- Keeps a depth-setting screw from lifting out of its foot while the screw can still be turned.
- Datum: the foot's flat top, 44 x 28 mm, on the screw's axis.
- Two M6 threads in the foot, 16.5 mm to either side of the axis along the long way.
- The screw stands on the foot with a collar 22 mm across and 4 mm high. Above it the shank is 16.9 mm.
- Pull on the screw, away from the foot: 4.1 kN, when the cutter stalls.
- Turned by spanner, now and then.
- Outdoors, with chips and water.
- Quantity: 200 a year.

The cover is a small bridge over the collar. It matches the foot at 44 x 28 mm and is 10 mm thick.

Underneath, a pocket 22.5 mm across and 4.1 mm deep takes the collar. The extra 0.1 mm lets the screw turn after the cover is bolted down hard. Above the pocket a 17 mm hole guides the shank, and the 5.9 mm of steel round it holds the collar.

The pull tries to bend the bridge between its two screws. Counting only the full-thickness strips beside the pocket, 5.5 mm in all, the stress is about 230 MPa, within what C45 carries. Each M6 screw takes 2.05 kN, or about 100 MPa, through a 6.6 mm hole.

All features are reached from two sides, so it is milled from flat bar and then yellow zinc plated.

The model, in CadQuery:

```python
"""Foot cover."""

import cadquery as cq

CLEARANCE = {5: 5.5, 6: 6.6, 8: 9, 10: 11}
DEPTH_SHANK_D = 17
DEPTH_COLLAR = (22, 4)
FOOT_L = 44
FOOT_W = 28
FOOT_COVER_T = 10
FOOT_SCREW = 6
FOOT_SCREW_AT = 16.5
SIDES = (-1, 1)
FOOT_HOLES = [(side * FOOT_SCREW_AT, 0) for side in SIDES]
FOOT_POCKET = (DEPTH_COLLAR[0] + 0.5, DEPTH_COLLAR[1] + 0.1)

cover = (
    cq.Workplane("XY")
    .rect(FOOT_L, FOOT_W)
    .extrude(FOOT_COVER_T)
    .cut(cq.Workplane("XY").circle(DEPTH_SHANK_D / 2).extrude(FOOT_COVER_T))
    .cut(cq.Workplane("XY").circle(FOOT_POCKET[0] / 2).extrude(FOOT_POCKET[1]))
    .cut(
        cq.Workplane("XY")
        .pushPoints(FOOT_HOLES)
        .circle(CLEARANCE[FOOT_SCREW] / 2)
        .extrude(FOOT_COVER_T)
    )
)

result = cover
```
